The middle section of a servo's case (25,000 a year, dry indoor use, bracket pocket 45.5 × 25 mm) aligns motor, gears and output and sheds motor heat. From the output axis and mid-plane, recessed covers meet it at z 8.3 and −4.6, with M2 screws at (−7, ±9.3) and (32.86, ±10.25); it seats a 13 mm bearing from z −1.6, below an 18.44 mm gear at z 2.1, gear pins of 1.5 mm at (21.85, 5.45) and (19.87, −2.71) and of 2 mm at (10.87, −2.71), and at (25, 0) a 17 mm motor, face at z 4.1, with a 5 mm boss and M1.6 threads 6 mm out at 75° and 255°. A board at z −7.5 has 1.5 mm locating holes at (−7.4, 0) and (5.2, 8.1) and M1.6 screws at (8.4, ±8.1); at stall the gears put 224 N on the bearing, 260 N on the 2 mm pin.

The motor, the gear pins and the bearing sit in one piece, so their seats can be cut to a common datum. At 25,000 a year I die-cast it in A380, with 3° of draft, and machine only the outside, the lips and seats, the gear well and the holes.

The deck has two levels. Over the motor it is 2 mm thick, from z 4.1 to 6.1. Under the output gear its face drops to z 1.5, so that the gear can sit beside the motor. The well there is milled to 18.8 mm and clears the gear by at least 0.18 mm, which leaves only 0.7 mm of end wall. The locating lips, 0.65 mm thick and 0.8 mm high, therefore stop short of that end.

The 5 mm hole centres the motor; its 17.4 mm seat only surrounds the can. The 2 mm pin's hole runs down to z −1.4 for a long grip. Posts and part of the motor wall carry the board, and two 1.44 mm pegs centre it.

The part in FreeCAD (millimetres):

```python
"""Middle frame."""

import math
import FreeCAD as App
import Part
from FreeCAD import Vector

LENGTH = 45.22
WIDTH = 24.72
NEAR_X = -10.11
FAR_X = NEAR_X + LENGTH
NEAR_CHAMFER = 2.8
CORNER_R = 2
EDGE = 0.2  # break on the rims of the lips and pegs
SEAM_EDGE = 0.1
FRONT_SEAM_Z = 8.3
REAR_SEAM_Z = -4.6
M1_6 = (1.6, 0.35, 1.25, 1.8)
M2 = (2, 0.4, 1.6, 2.2)
TAP_LEAD, TAP_ROOM = 2.5, 2  # pitches of the tap's lead beyond the full thread, and of drilled hole beyond the tap
MOUNT_Y = 10.25
FAR_SCREWS = [(FAR_X - 2.25, s * MOUNT_Y) for s in (1, -1)]
NEAR_SCREWS = [(-7, s * 9.3) for s in (1, -1)]
CASE_SCREWS = NEAR_SCREWS + FAR_SCREWS
DRAFT, CAST_R, CORE_REACH = 3, 0.8, 4  # degrees; fillet round each floor; how far a core runs on past its mouth
WELL_R, CAST_WELL_R = 9.4, 9.15  # round the output gear, where the frame is milled out
ROOM_Y, ROOM_X, ROOM_CHAMFER = 11, 33.75, 5.2
POCKET_R, SMALL_POCKET_R = 2.1, 1.5
LIP_T = 0.65
LIP_H = 0.8
LIP_X = -4.4
LEAD_IN = 0.3
PIN_BOSS_R = 2.1
BEARING_BOSS_R = 7.4
RIB_W = 1.2
DECK_Z = 6.1  # gear deck over the motor
WELL_Z = 1.5  # gear deck under the output gear
UNDERDECK_Z, HOLLOW_Z = -2.4, 0.4  # its back at the seats, and between them
HOLLOW_ARCS = [(80, 22), (258, 42)]  # start and sweep of the pockets beside the bearing's boss
COLLAR_R, COLLAR_END_X, COLLAR_W = 9.8, 21.4, 10  # wall round the motor, and the part of it that props the board
BAY_R, BAY_Z, BAY_NOSE_R = 8.3, 3.8, 0.6  # the motor's bay, before its seat is milled
POST_R, PEG_POST_R = 2, 1.5
MOTOR_AT = (25, 0)
MOTOR_Z = 4.1
MOTOR_BORE_D = 17.4
MOTOR_BOSS_D = 5
MOTOR_SCREW_R = 6
MOTOR_SCREW_ANGLE = 75
MOTOR_SCREW_Z = 5.2
MOTOR_COUNTERBORE_D = 3.5
STAGES = [
    (0.3, 9, 33, 0.45),  # 0.3 is the finest hob
    (0.3, 10, 46, 0.4),
    (0.3, 10, 50, 0.4),
    (0.4, 11, 45, 0.45),
]
CENTRES = [m * (pinion + wheel) / 2 for m, pinion, wheel, shift in STAGES]
THIRD_AXIS_ANGLE = -14
SMALL_PIN = {"d": 1.5, "deck_z": DECK_Z, "hole_z": MOTOR_Z}  # the motor's face closes their holes
FINAL_PIN = {"d": 2, "deck_z": WELL_Z, "hole_z": -1.4}  # at stall 260 N at the deck, 170 N at the cover, and 83 MPa of shear
PIN_MOUTH = 0.2
THRUST_R, THRUST_H = 1.9, 0.3  # milled lands round the pins
BEARING_D = 13
LOWER_BEARING_Z = -1.6
BEARING_RELIEF_D = 11
BOARD_Z = -7.5
BOARD_SCREWS = [(8.4, s * 8.1) for s in (1, -1)]
BOARD_THREAD_L = 3.4
PEGS = [(-7.4, 0), (5.2, BOARD_SCREWS[0][1])]  # they centre the angle sensor on the output axis
PEG_HOLE_D, PEG_H = 1.5, 0.8
PEG_D = PEG_HOLE_D - 0.06


def polar(radius, degrees, about=(0, 0)):
    return about[0] + radius * math.cos(math.radians(degrees)), about[1] + radius * math.sin(math.radians(degrees))


def heading(start, end):
    return math.degrees(math.atan2(end[1] - start[1], end[0] - start[0]))


def meeting(a, from_a, b, from_b):
    """The point at given distances from a and b, on the left of the way from a to b."""
    span = math.dist(a, b)
    return polar(from_a, heading(a, b) + math.degrees(math.acos((from_a**2 + span**2 - from_b**2) / (2 * from_a * span))), a)


THIRD_AT = polar(CENTRES[3], THIRD_AXIS_ANGLE)
SECOND_AT = polar(CENTRES[2], 0, THIRD_AT)
FIRST_AT = meeting(SECOND_AT, CENTRES[1], MOTOR_AT, CENTRES[0])
GEAR_PINS = [(SMALL_PIN, [FIRST_AT, SECOND_AT]), (FINAL_PIN, [THIRD_AT])]
MOTOR_SCREWS = [polar(MOTOR_SCREW_R, MOTOR_SCREW_ANGLE + turn, MOTOR_AT) for turn in (0, 180)]

# An outline is a belt that runs counter-clockwise round discs (x, y, r); discs with a negative r lie outside it.
SET_BACK = math.tan(math.radians(22.5))  # from a 45 degree corner to the start of its round, per mm of radius
SMALL_Y = ROOM_Y - SMALL_POCKET_R
COLLAR = (*MOTOR_AT, -COLLAR_R)
COLLAR_CORNER_X = MOTOR_AT[0] - math.sqrt((COLLAR_R + SMALL_POCKET_R) ** 2 - SMALL_Y**2)  # where the collar nears the side wall
FAR_CORNERS = [
    (ROOM_X - POCKET_R, ROOM_Y - ROOM_CHAMFER - POCKET_R * SET_BACK, POCKET_R),
    (ROOM_X - ROOM_CHAMFER - POCKET_R * SET_BACK, ROOM_Y - POCKET_R, POCKET_R),
]


def facing(a, b):
    """The direction in which the belt faces, in radians, on its way from disc a to disc b."""
    dx, dy, dr = b[0] - a[0], b[1] - a[1], a[2] - b[2]
    run = math.sqrt(max(dx**2 + dy**2 - dr**2, 0))
    return math.atan2(dy, dx) - math.atan2(run if run > 1e-4 else 0, dr)


def belt(discs, z, grown=0):
    """The wire of an outline at a level, grown by an offset."""
    arcs = []
    for before, disc, after in zip(discs[-1:] + discs[:-1], discs, discs[1:] + discs[:1]):
        x, y, r = disc
        start = facing(before, disc)
        turn = (facing(disc, after) - start) % (2 * math.pi)
        if r < 0:
            turn -= 2 * math.pi
        angles = (start, start + turn / 2, start + turn)
        arcs.append([Vector(x + (r + grown) * math.cos(a), y + (r + grown) * math.sin(a), z) for a in angles])
    edges = []
    for arc, following in zip(arcs, arcs[1:] + arcs[:1]):
        edges.append(Part.Arc(*arc).toShape())
        if (following[0] - arc[2]).Length > 1e-4:
            edges.append(Part.LineSegment(arc[2], following[0]).toShape())
    return Part.Wire(edges)


def mirrored(half):
    return half + [(x, -y, r) for x, y, r in reversed(half) if y]


def case_outline():
    side = WIDTH / 2
    return mirrored([
        (FAR_X - CORNER_R, side - CORNER_R, CORNER_R),
        (NEAR_X + NEAR_CHAMFER + CORNER_R * SET_BACK, side - CORNER_R, CORNER_R),
        (NEAR_X + CORNER_R, side - NEAR_CHAMFER - CORNER_R * SET_BACK, CORNER_R),
    ])


def near_corner(nose):
    return ROOM_Y - nose * math.sqrt(2) + POCKET_R * SET_BACK, ROOM_Y - POCKET_R, POCKET_R


def room_outline(nose=WELL_R):
    """The room inside all three sections; it passes inside the corner screws."""
    return mirrored(FAR_CORNERS + [near_corner(nose), (0, 0, nose)])


def small(x, y):
    """A small round in the corner of a pocket."""
    return x, y, SMALL_POCKET_R


def beside_rib(start, end, boss_r, side):
    """The corner between a rib and the boss at its start; side is 1 on the left of the rib, -1 on its right."""
    reach = boss_r + SMALL_POCKET_R
    lean = math.degrees(math.asin((RIB_W / 2 + SMALL_POCKET_R) / reach))
    return small(*polar(reach, heading(start, end) + side * lean, start))


def well_outline(posts=False):
    """The room on the output's side of the motor wall; behind the deck it goes round the board's posts."""
    if not posts:
        return mirrored([COLLAR, small(COLLAR_CORNER_X, SMALL_Y), near_corner(CAST_WELL_R), (0, 0, CAST_WELL_R)])
    x, y, r = near_corner(WELL_R)
    nose = (0, 0, WELL_R)
    peg_x, peg_y = meeting(PEGS[0], PEG_POST_R + SMALL_POCKET_R, (0, 0), WELL_R - SMALL_POCKET_R)
    beside_post = POST_R + SMALL_POCKET_R
    return [
        COLLAR,
        small(COLLAR_CORNER_X, SMALL_Y),
        small(BOARD_SCREWS[0][0] + beside_post, SMALL_Y),
        (*BOARD_SCREWS[0], -POST_R),
        (*PEGS[1], -POST_R),
        small(PEGS[1][0] - beside_post, SMALL_Y),
        (x, y, r),
        nose,
        small(peg_x, peg_y),
        (*PEGS[0], -PEG_POST_R),
        small(peg_x, -peg_y),
        nose,
        (x, -y, r),
        small(BOARD_SCREWS[1][0] - beside_post, -SMALL_Y),
        (*BOARD_SCREWS[1], -POST_R),
        small(BOARD_SCREWS[1][0] + beside_post, -SMALL_Y),
        small(COLLAR_CORNER_X, -SMALL_Y),
    ]


def hollow_outlines():
    """Pockets in the back of the deck, round the seats of the bearing and the third gear pin."""
    boss = (0, 0, -BEARING_BOSS_R)
    pin_boss = (*THIRD_AT, -PIN_BOSS_R)
    middle_r = BEARING_BOSS_R + SMALL_POCKET_R
    post_x = BOARD_SCREWS[0][0] + POST_R + SMALL_POCKET_R
    under_post_y = BOARD_SCREWS[0][1] - POST_R - SMALL_POCKET_R
    upper = [
        COLLAR,
        small(COLLAR_CORNER_X, SMALL_Y),
        small(post_x, SMALL_Y),
        (*BOARD_SCREWS[0], -POST_R),
        small(math.sqrt(middle_r**2 - under_post_y**2), under_post_y),
        boss,
        small(*meeting((0, 0), middle_r, THIRD_AT, PIN_BOSS_R + SMALL_POCKET_R)),
        pin_boss,
        beside_rib(THIRD_AT, MOTOR_AT, PIN_BOSS_R, 1),
        beside_rib(MOTOR_AT, THIRD_AT, COLLAR_R, -1),
    ]
    lower = [
        COLLAR,
        beside_rib(MOTOR_AT, THIRD_AT, COLLAR_R, 1),
        beside_rib(THIRD_AT, MOTOR_AT, PIN_BOSS_R, -1),
        pin_boss,
        beside_rib(THIRD_AT, BOARD_SCREWS[1], PIN_BOSS_R, 1),
        beside_rib(BOARD_SCREWS[1], THIRD_AT, POST_R, -1),
        (*BOARD_SCREWS[1], -POST_R),
        small(post_x, -SMALL_Y),
        small(COLLAR_CORNER_X, -SMALL_Y),
    ]
    arcs = [
        [(0, 0, middle_r + SMALL_POCKET_R), small(*polar(middle_r, start + sweep)), boss, small(*polar(middle_r, start))]
        for start, sweep in HOLLOW_ARCS
    ]
    return [upper, lower] + arcs


def bay_outline():
    """The motor's bay; the corners beside and beyond the motor are hollow."""
    nose_x = COLLAR_END_X - BAY_NOSE_R
    nose_y = math.sqrt((BAY_R + BAY_NOSE_R) ** 2 - (MOTOR_AT[0] - nose_x) ** 2)
    return mirrored(FAR_CORNERS + [
        (COLLAR_END_X + POCKET_R, ROOM_Y - POCKET_R, POCKET_R),
        (nose_x, nose_y, -BAY_NOSE_R),
        (*MOTOR_AT, BAY_R),
    ])


def rim(shape, z):
    return [e for e in shape.Edges if abs(e.CenterOfMass.z - z) < 1e-5]


def prism(outline, start, end, grown=0):
    """An outline extruded between two levels."""
    return Part.Face(belt(outline, start, grown)).extrude(Vector(0, 0, end - start))


def lip(seam, end):
    """The locating lip stops short of the thin wall by the output gear."""
    keep = Part.makeBox(LENGTH, WIDTH, WIDTH, Vector(LIP_X, -WIDTH / 2, -WIDTH / 2))
    block = prism(room_outline(), seam, end, LIP_T).common(keep).Solids[0]
    return block.makeChamfer(EDGE, rim(block, end))


def drafted(outline, start, end, level):
    """An outline extruded between two levels; it has its size at level, and narrows toward end."""
    slope = math.copysign(math.tan(math.radians(DRAFT)), end - start)
    return Part.makeLoft([belt(outline, z, (level - z) * slope) for z in (start, end)], True, True)


def cored(outline, mouth, floor):
    """A cast pocket: it narrows from its mouth, and has a fillet round its floor."""
    core = drafted(outline, mouth - math.copysign(CORE_REACH, floor - mouth), floor, mouth)
    return core.makeFillet(CAST_R, rim(core, floor))


def board_rests():
    """Three posts and a stretch of the motor wall carry the board."""
    height = REAR_SEAM_Z - BOARD_Z
    taper = height * math.tan(math.radians(DRAFT))

    def post(place, r):
        return Part.makeCone(r, r - taper, height, Vector(*place, REAR_SEAM_Z), Vector(0, 0, -1))

    half = COLLAR_W / 2
    section = [(-half, REAR_SEAM_Z), (half, REAR_SEAM_Z), (half - taper, BOARD_Z), (taper - half, BOARD_Z), (-half, REAR_SEAM_Z)]
    stretch = Part.Face(Part.makePolygon([Vector(0, y, z) for y, z in section])).extrude(Vector(MOTOR_AT[0], 0, 0))
    return [
        post(MOTOR_AT, COLLAR_R).common(stretch),  # the motor's bore opens it
        drafted([(*BOARD_SCREWS[0], POST_R), (*PEGS[1], POST_R)], REAR_SEAM_Z, BOARD_Z, REAR_SEAM_Z),
        post(BOARD_SCREWS[1], POST_R),
        post(PEGS[0], PEG_POST_R),
    ]


def thrust_land(foot, height):
    return turned([(0, foot), (2 * THRUST_R, foot), (2 * (THRUST_R - abs(height) * math.tan(math.radians(DRAFT))), foot + height), (0, foot + height)])


def turned(profile):
    """A solid of revolution about Z from (diameter, z) corners."""
    points = [Vector(d / 2, 0, z) for d, z in profile]
    return Part.Face(Part.makePolygon(points + points[:1])).revolve(Vector(0, 0, 0), Vector(0, 0, 1), 360)


def bore(d, mouth, end, lead_in=0):
    """A flat-bottomed hole from its mouth to its end, with a lead-in."""
    inward = math.copysign(lead_in, end - mouth)
    rim_corner = [(d + 2 * lead_in, mouth)] if lead_in else []
    return turned([(0, mouth), *rim_corner, (d, mouth + inward), (d, end), (0, end)])


def tapped_depth(thread, length):
    return length + TAP_LEAD * thread[1]


def drilled_depth(thread, length):
    return tapped_depth(thread, length) + TAP_ROOM * thread[1]


def tapped(thread, mouth, length):
    """A blind tapped hole; length runs along +Z, or along -Z if it is negative."""
    end, floor = (mouth + math.copysign(depth(thread, abs(length)), length) for depth in (tapped_depth, drilled_depth))
    return turned([(0, mouth), (thread[0], mouth), (thread[0], end), (thread[2], end), (thread[2], floor), (0, floor)])


def at(places, tool):
    return [tool.translated(Vector(x, y, 0)) for x, y in places]


def gear_side_pockets():
    return [cored(room_outline(CAST_WELL_R), FRONT_SEAM_Z, DECK_Z), cored(well_outline(), FRONT_SEAM_Z, WELL_Z)]


def board_side_pockets():
    steps = [(well_outline(True), UNDERDECK_Z)]
    steps += [(outline, HOLLOW_Z) for outline in hollow_outlines()]
    steps += [(bay_outline(), BAY_Z)]
    return [cored(outline, REAR_SEAM_Z, floor) for outline, floor in steps]


front, rear = FRONT_SEAM_Z + LIP_H, REAR_SEAM_Z - LIP_H
frame = prism(case_outline(), REAR_SEAM_Z, FRONT_SEAM_Z)
frame = frame.makeChamfer(SEAM_EDGE, rim(frame, REAR_SEAM_Z) + rim(frame, FRONT_SEAM_Z))
frame = frame.fuse([lip(FRONT_SEAM_Z, front), lip(REAR_SEAM_Z, rear)]).removeSplitter()
for pocket in gear_side_pockets() + board_side_pockets():
    frame = frame.cut(pocket).removeSplitter()

# gear side
frame = frame.cut(bore(2 * WELL_R, front, WELL_Z + THRUST_H))
frame = frame.cut(bore(BEARING_D, WELL_Z, LOWER_BEARING_Z, LEAD_IN))
frame = frame.cut(bore(BEARING_RELIEF_D, LOWER_BEARING_Z, UNDERDECK_Z))
for pin, places in GEAR_PINS:
    frame = frame.fuse(at(places, thrust_land(pin["deck_z"], THRUST_H))).removeSplitter()
    frame = frame.cut(at(places, bore(pin["d"], pin["deck_z"] + THRUST_H, pin["hole_z"], PIN_MOUTH)))

# board side
for rest in board_rests():
    frame = frame.fuse(rest).removeSplitter()
peg = turned([(0, BOARD_Z), (PEG_D, BOARD_Z), (PEG_D, BOARD_Z - PEG_H + EDGE), (PEG_D - 2 * EDGE, BOARD_Z - PEG_H), (0, BOARD_Z - PEG_H)])
frame = frame.fuse(at(PEGS, peg)).removeSplitter()
frame = frame.cut(at(BOARD_SCREWS, tapped(M1_6, BOARD_Z, BOARD_THREAD_L)))

# motor pocket; the boss in the deck centres the pinion
frame = frame.cut(at([MOTOR_AT], bore(MOTOR_BORE_D, BOARD_Z, MOTOR_Z, LEAD_IN)))
frame = frame.cut(at([MOTOR_AT], bore(MOTOR_BOSS_D, MOTOR_Z, DECK_Z, LEAD_IN)))
frame = frame.cut(at(MOTOR_SCREWS, bore(M1_6[3], DECK_Z, MOTOR_Z)))
frame = frame.cut(at(MOTOR_SCREWS, bore(MOTOR_COUNTERBORE_D, DECK_Z, MOTOR_SCREW_Z)))
frame = frame.cut(at(CASE_SCREWS, bore(M2[3], front, rear)))

result = frame.removeSplitter()
Part.show(result)
```
